- Vacuum housing of a helium spectrometer, under 0.01 Pa, in a 0.16 T field that it mustn't disturb. 600 a year.
- Datum: the magnet poles' axis, z 0 midway between them.
- Two poles, above and below: spigots 71.9 mm across and 18.5 mm long, but cut back to 6 mm long at y < 0, where the electrodes reach in; faces 7 mm apart and parallel; flanges with O-ring 74 x 2.5, M4 on 63 square.
- Pump below, axis at y -104: mouth 63 mm, top 100 mm square with O-ring, M5 threads on 80 square.
- Valve block on the pump's front: its face, at y -154, rises past the housing, which must stay clear of it.
- Ion source at x 50 and collector at x -50, both at y -10: 36 mm square flanges, M4 on 28, electrodes within 24 mm.
- Yoke bar at y 50: two M5 at x ±27, and between them a recess 38 mm wide and 11 mm deep over the bar's whole height.
- Amplifier on the collector's side: M4 at y 34 and -54, z 6.
- Source plug: M3 at y 15 and -35; 3 mm key pin at y 15, z 6.5.

Aluminium doesn't bend the field, and bare 6061 is clean in vacuum, so I mill the housing from plate: 100 x 203 x 44 mm. The height follows from the poles, 2 × 18.5 + 7 = 44 mm, and takes the 36 mm side flanges as well.

Both poles sit in one 72 mm bore that goes right through. Cut in a single pass, it keeps them on one axis, and two parallel faces keep their gap even.

The pump's mouth continues as a 63 mm bore, 36 mm deep, under an 8 mm roof. A 24 mm hole joins it to the pole bore. I drill it through the pole bore from the far end, at y 50, so that end gets threads for a cover of the common 36 mm flange.

Source and collector enter through 24 mm bores from opposite sides. Apart from the pump's four through holes, all screw holes are blind, so none leaks.

CAD program (build123d, mm):

```python
"""Spectrometer chamber."""

from build123d import *

CHAMBER_D = 24
PAD_PITCH = 28
TURBO_W = 100
TURBO_PITCH = 80
TURBO_MOUTH = 63
SECTOR_D = 72
SECTOR_H = 44
SECTOR_OFFSET = 104
SOURCE_Y = -10
POLE_PITCH = 63
PORT_DEPTHS = (25, 25, SECTOR_OFFSET + 25)
YOKE_SCREW_X = 27
PLUG_SCREW_X = 25
PLUG_KEY = (3, 16, 6)
PLUG_KEY_Y = 6.5
PLUG_KEY_FIT = 2.98
AMP_SCREWS = [(s * 44, -6) for s in (1, -1)]
X = (1, 0, 0)
Y = (0, 1, 0)
Z = (0, 0, 1)
NX = (-1, 0, 0)
NY = (0, -1, 0)
ORIGIN, SIDES, CUT = (0, 0, 0), (1, -1), Mode.SUBTRACT
PITCH = {3: 0.5, 4: 0.7, 5: 0.8, 6: 1, 8: 1.25, 10: 1.5, 12: 1.75}
CLEAR = {3: 3.4, 4: 4.5, 5: 5.5, 6: 6.6, 8: 9, 10: 11, 12: 13.5}


def seat(at=ORIGIN, way=Z, x=None):
    """The place whose z runs along way."""
    return Location(Plane(at, x_dir=x or (Y if abs(Vector(way).X) > 0.9 else X), z_dir=way))


def corners(w, h=None, z=0, at=(0, 0)):
    return [(at[0] + a * w / 2, at[1] + b * (h or w) / 2, z) for a in SIDES for b in SIDES]


def prism(face, start, end, along=Z, mode=Mode.ADD):
    """Extrudes a sketch between two places on an axis; its u, v are x, y (along Z), x, z (along Y) or y, z (along X)."""
    plane = {Z: Plane.XY.offset(start), Y: Plane.XZ.offset(-start), X: Plane.YZ.offset(start)}[along]
    extrude(plane * face, amount=end - start, dir=along, mode=mode)


def oblong(u0, u1, v0, v1, r=0):
    with BuildSketch(mode=Mode.PRIVATE) as sketch, Locations(((u0 + u1) / 2, (v0 + v1) / 2)):
        RectangleRounded(abs(u1 - u0), abs(v1 - v0), r) if r else Rectangle(abs(u1 - u0), abs(v1 - v0))
    return sketch.sketch


def rod(d, places, way, length, mode=Mode.ADD):
    with Locations(*[seat(at, way) for at in places]):
        Cylinder(d / 2, length, align=(Align.CENTER, Align.CENTER, Align.MIN), mode=mode)


def disc(d, z0, z1, mode=Mode.ADD):
    rod(d, [(0, 0, z0)], Z, z1 - z0, mode)


def drill(d, places, way, depth):
    rod(d, places, way, depth, CUT)


def tap(d, places, way, depth, pitch=None, spare=3):
    """Blind threads, drilled some pitches deeper."""
    pitch = pitch or PITCH[d]
    drill(d, places, way, depth)
    drill(d - pitch, places, way, depth + spare * pitch)


def flange_taps(at, out):
    tap(4, [(seat(at, out) * Pos(c)).position for c in corners(PAD_PITCH)], -Vector(out), 7)


SECTOR_PORTS = [((TURBO_W / 2, SOURCE_Y, 0), X), ((-TURBO_W / 2, SOURCE_Y, 0), NX), ((0, TURBO_W / 2, 0), Y)]  # source, collector, cover

w, h = TURBO_W / 2, SECTOR_H / 2
with BuildPart() as p:
    prism(oblong(-w, w, 1 - SECTOR_OFFSET - w, w, 4), -h, h)
    disc(SECTOR_D, -h, h, CUT)
    drill(TURBO_MOUTH, [(0, -SECTOR_OFFSET, -h)], Z, SECTOR_H - 8)
    for (at, out), depth in zip(SECTOR_PORTS, PORT_DEPTHS):
        drill(CHAMBER_D, [at], -Vector(out), depth)
        flange_taps(at, out)
    for s in SIDES:
        tap(4, corners(POLE_PITCH, z=s * h), (0, 0, -s), 9.5)
    drill(CLEAR[5], corners(TURBO_PITCH, z=-h, at=(0, -SECTOR_OFFSET)), Z, SECTOR_H)
    tap(5, [(s * YOKE_SCREW_X, w, 0) for s in SIDES], NY, 12)
    tap(4, [(-w, SOURCE_Y + x, -y) for x, y in AMP_SCREWS], X, 8)
    tap(3, [(w, SOURCE_Y + s * PLUG_SCREW_X, 0) for s in SIDES], NX, 8)
    drill(PLUG_KEY_FIT, [(w, SOURCE_Y + PLUG_SCREW_X, PLUG_KEY_Y)], NX, PLUG_KEY[2])
    drill(PLUG_KEY[0] - 0.2, [(w, SOURCE_Y + PLUG_SCREW_X, PLUG_KEY_Y)], NX, PLUG_KEY[2] + 1)

result = p.part
```
